- Carries a left bicycle pedal on its crank. Positions run along the axis from the cleat's centre, outward positive.
- Crank: 9/16 inch x 20 left-hand thread, face at -56.8 mm, about 12 mm of thread. Tightened to about 35 N m with an 8 mm hexagon key from behind.
- Seal: its lip runs on an 11 mm diameter, from -29.6 to -28.9.
- Needle bearing, 10 mm bore, from -26.5 to -14.5. Its needles run straight on this part.
- Two ball bearings, 5 mm bore, from 12.8 to 20.8, with inner rings 7.6 mm outside. A thin M5 nut, 2.5 mm thick, clamps them.
- The housing's bore is 8 mm from -11.9 to 12.4. A cap closes it at 24.5.
- It goes in from the crank side, through seal and needles.
- 1,000 N at the cleat's centre, and no lasting bend at 1,500 N. Wet, muddy use; low mass matters.
- 40,000 a year.

The needles need a hard, ground track and the threads must stay tough. I choose 16MnCr5, cold forged with its key socket, turned, case-hardened only between the threads, and ground from seal land to outer journal.

The diameter follows the bending moment. A 13 mm neck tapers to the 11 mm seal land, then comes the 10 mm journal. A shaft from 7.6 to 6.8 mm keeps about 0.2 mm or more of gap in the 8 mm bore. At the shaft's foot 1,000 N gives about 580 N x 28 mm / 43 mm³ = 375 MPa, so a 6 mm radius blends it in.

A 7 mm hollow, 34 mm deep, saves mass where the section is thick. The thread relief keeps 12.8 mm and 1 mm radii, and bends with about 310 MPa. An 18.6 mm flange seats on the crank.

Between journal and land a short ramp opens the seal's lip as the spindle slides in. The tip ends at 23.9, 0.6 mm short of the cap.

The part in OpenSCAD (millimetres):

```openscad
// Spindle.

$fn = 96;
eps = 0.01;

CRANK_THREAD = 25.4 * 9 / 16;
THREAD_END = -69;
THREAD_LEAD = 0.8;
CRANK_FACE = -56.8;
RELIEF_D = 12.8;
RELIEF_W = 2.4;
RELIEF_R = 1;
FLANGE_D = 18.6;
FLANGE_W = 1.4;
COVE_H = 2.3;
COVE_R = 5;
CHAMFER = 0.4;
NECK_D = 13;
LAND_D = 11;
LAND_FROM = -31.5;
// for an 8 mm hexagon key
SOCKET_AF = 8.1;
SOCKET_DEPTH = 8;
HOLLOW_D = 7;
HOLLOW_DEPTH = 34;
// a ramp leads the seal's lip onto its land
LAND_END = -28.5;
JOURNAL_FROM = -26.7;
JOURNAL_END = -15.4;
BLEND_R = 6;
// the taper between the bearings
SHAFT_D = 7.6;
SHAFT_FROM = -13.2;
SHOULDER_D = 6.8;
SHOULDER_R = 0.2;
TIP_THREAD = 5;
TIP_END = 23.9;
INNER_BORE = 10;
OUTER_BORE = 5;
OUTER_AT = 12.8;

// Arc of radius r that rounds the corner p between its neighbours a and b.
function fillet(a, p, b, r) =
    let (
        u = (a - p) / norm(a - p),
        v = (b - p) / norm(b - p),
        half = acos(u * v) / 2,
        centre = p + (u + v) / norm(u + v) * r / sin(half),
        from = p + u * r / tan(half) - centre,
        start = atan2(from[1], from[0]),
        turn = (180 - 2 * half) * sign(v[0] * u[1] - v[1] * u[0]),
        steps = ceil($fn * abs(turn) / 360)
    )
    [for (i = [0:steps])
        let (angle = start + turn * i / steps)
        centre + r * [cos(angle), sin(angle)]];

// Of a solid round piece, from its corners as [diameter, z] or [diameter, z, fillet radius].
module half_section(corners) {
    last = len(corners) - 1;
    points = [
        [0, corners[0][1]],
        for (c = corners) [c[0] / 2, c[1]],
        [0, corners[last][1]]
    ];
    polygon([
        points[0],
        for (i = [0:last])
            each len(corners[i]) < 3
                ? [points[i + 1]]
                : fillet(points[i], points[i + 1], points[i + 2], corners[i][2]),
        points[last + 2]
    ]);
}

module spindle_section() {
    relief = CRANK_FACE - RELIEF_W;
    flange_top = CRANK_FACE + FLANGE_W;
    half_section([
        [RELIEF_D, THREAD_END],
        [CRANK_THREAD, THREAD_END + THREAD_LEAD],
        [CRANK_THREAD, relief - THREAD_LEAD],
        [RELIEF_D, relief, RELIEF_R],
        [RELIEF_D, CRANK_FACE, RELIEF_R],
        [FLANGE_D - 2 * CHAMFER, CRANK_FACE],
        [FLANGE_D, CRANK_FACE + CHAMFER],
        [FLANGE_D, flange_top],
        [NECK_D, flange_top + COVE_H, COVE_R],
        [LAND_D, LAND_FROM],
        [LAND_D, LAND_END],
        [INNER_BORE, JOURNAL_FROM, BLEND_R],
        [INNER_BORE, JOURNAL_END],
        [SHAFT_D, SHAFT_FROM, BLEND_R],
        [SHOULDER_D, OUTER_AT],
        [OUTER_BORE, OUTER_AT, SHOULDER_R],
        [TIP_THREAD, TIP_END]
    ]);
}

module spindle() {
    rotate_extrude() spindle_section();
}

module socket() {
    translate([0, 0, -eps])
        cylinder(d = SOCKET_AF / cos(30), h = SOCKET_DEPTH + eps, $fn = 6);
}

module hollow() {
    translate([0, 0, -eps])
        cylinder(d = HOLLOW_D, h = HOLLOW_DEPTH + eps);
}

difference() {
    spindle();
    translate([0, 0, THREAD_END]) {
        socket();
        hollow();
    }
}
```
